Job: fill the space between a small lens and the large ring round it on a toy drone's camera, so that it looks like one big lens, and hold the lens module so that the picture comes out level. 100,000 a year.

Heights count forward from the camera's flat face.
- Ring: bore 25.4 mm through a lip from 8 to 9 mm. Behind the lip it is 27.9 mm inside, with a key 2 mm wide at the bottom that reaches in to 13.05 mm from the centre. This part goes in from behind.
- Lens module, also from behind: a barrel 7 mm across and 5 mm long with its front at 5 mm, on a sensor 8.5 mm square and 3.5 mm deep.
- The picture may lean by 1 degree at most in this part's two fits.
- No stray light or glare in front of the lens.

Black ABS, left unpainted, keeps glare down and glues well to the ring. The visible side is a stepped dish that falls from the ring toward a 4.8 mm hole in front of the lens. The back follows the dish, and the wall runs from 0.8 mm at the hole to 1.7 mm under the raised bead halfway up.

The pocket's walls are 0.8 mm thick where they meet the back of the dish, which is about 1.3 mm there; at 1.2 mm, sink marks could show in front. They thin to 0.7 mm at the mouth, so that the back half of the mould draws off. Below the bead's widest point, 7.3 mm from the centre, its inner side runs straight down to a foot at 7.28 mm. A bead that stayed round down to a foot at 7.4 mm would curl under by 0.1 mm, and the front half of the mould would catch there.

A flange 1.1 mm thick sits behind the ring's lip, and a rim of 25.3 mm centres in its bore. The barrel's front lands on a seat at 5 mm, which sets the lens's depth.

Two fits keep the picture level. The sensor's square base enters a square pocket, 8.6 mm at its mouth and 8.57 mm at the sensor's front, where it could turn by 0.07/8.5, or 0.47 degrees, between plain walls. A 2.1 mm keyway in the flange has 0.05 mm of play on each side, and the rim can shift by 0.07 mm in its bore, which adds 0.12/13.7, or 0.5 degrees. Together that would be 0.97 degrees, and 0.02 mm of scatter in the mouldings would break the limit. So the pocket has two crush ribs on each of two facing walls, near the corners, with 8.44 mm between facing ribs at the sensor's front, and they grip the sensor. They run on to the pocket's floor, so that the mould draws off them. The keyway's 0.5 degrees then stand alone, and only 0.12 mm more play there would break the limit. A chamfer in the pocket's mouth leads the module in. The flange has a flat at the top for the mould's gate, so the cut stub stays clear of the ring.

The model, in CadQuery:

```python
"""Lens insert. A stepped black dish behind the bezel's lip, with a square pocket for the lens module. z counts from the camera's face."""

import math
import cadquery as cq

STOUT_WALL = 1
CAMERA_FRONT = 17
BEZEL_D = 29.8
BEZEL_BORE = 25.4
BEZEL_L = 9
BEZEL_LIP = BEZEL_L - STOUT_WALL
MODULE_D, MODULE_Z, BARREL_L, SENSOR_W, SENSOR_L = 7, 22, 5, 8.5, 3.5
KEY_W, KEY_PLAY = 2, 0.05  # play on each side, of the sensor between its pocket's walls and of the bezel's key in its keyway
POCKET_WALL = 0.7  # at the mouth; its draft makes it 0.8 at the back of the dish, where a thicker one could sink the visible side
GRIP, GRIP_W, GRIP_AT = 8.44, 0.3, 3.4  # crush ribs that keep the sensor level: room between them at its front, width, distance from the middle
GATE_FLAT = BEZEL_BORE / 2 + 0.3  # on the insert's flange, behind the bezel's lip: the gate's stub stands clear of the bezel


def about(middle, width):
    return middle - width / 2, middle + width / 2


def block(x, y, z, draft=0):
    return (
        cq.Workplane("XY", origin=(sum(x) / 2, sum(y) / 2, z[0]))
        .rect(abs(x[1] - x[0]), abs(y[1] - y[0]))
        .extrude(z[1] - z[0], taper=draft)
    )


rim, lip, seat, stout = BEZEL_BORE / 2 - 0.07, BEZEL_LIP, MODULE_Z - CAMERA_FRONT, 1.1
socket, pocket, mouth = MODULE_D / 2 + 0.06, SENSOR_W + 2 * KEY_PLAY, seat - BARREL_L - SENSOR_L / 2

brim = [
    (7.28, lip - 1), (5.3, lip - 1.3), (5.2, lip - 1.9), (2.4, lip - 2.2), (2.4, seat), (socket, seat), (socket, seat - 0.5), (5, seat - 0.5),
    (5.8, lip - 2.8), (8.4, lip - 1.8), (rim - 0.8, lip - stout), (rim + 1.1, lip - stout), (rim + 1.1, lip), (rim, lip),
    (rim, lip + 0.5), (rim - 0.8, lip + 0.5),
]
filler = (
    cq.Workplane("XZ")
    .polyline(brim)
    .radiusArc((8.3, lip - 0.7), 12)
    .threePointArc((7.8, lip - 0.2), (7.3, lip - 0.7))
    .close()  # leans inward, so the front half of the mould draws off
    .revolve(360, (0, 0, 0), (0, 1, 0))
)

outline = cq.Sketch().rect(pocket + 2 * POCKET_WALL, pocket + 2 * POCKET_WALL).vertices().fillet(POCKET_WALL)
height = lip - 2.1 - mouth
walls = (
    cq.Workplane("XY", origin=(0, 0, mouth))
    .placeSketch(outline)
    .extrude(height, taper=-0.5)
    .cut(block(about(0, pocket), about(0, pocket), (mouth, lip), 0.5))
)
crest = GRIP / 2 + SENSOR_L / 2 * math.tan(math.radians(0.5))  # of the ribs at the mouth: they lean with the walls
root = pocket / 2 + 0.2
spread = 2 * height * math.tan(math.radians(0.5))
for side in (1, -1):
    for x in (GRIP_AT, -GRIP_AT):
        rib = (
            cq.Workplane("XY", origin=(x, side * (crest + root) / 2, mouth))
            .rect(GRIP_W, root - crest)
            .workplane(offset=height)
            .rect(GRIP_W + spread, root - crest + spread)
            .loft(ruled=True)
        )
        walls = walls.union(rib)
walls = walls.cut(block(about(0, pocket + 0.6), about(0, pocket + 0.6), (mouth, mouth + 0.4), 45))  # leads in past the ribs' crests

result = (
    filler.union(walls)
    .cut(block(about(0, KEY_W + 2 * KEY_PLAY), (-rim - 0.25, -rim - 2), (0, lip + 1)))
    .cut(block(about(0, BEZEL_D), (GATE_FLAT, BEZEL_D), (0, lip + 1)))
)
```
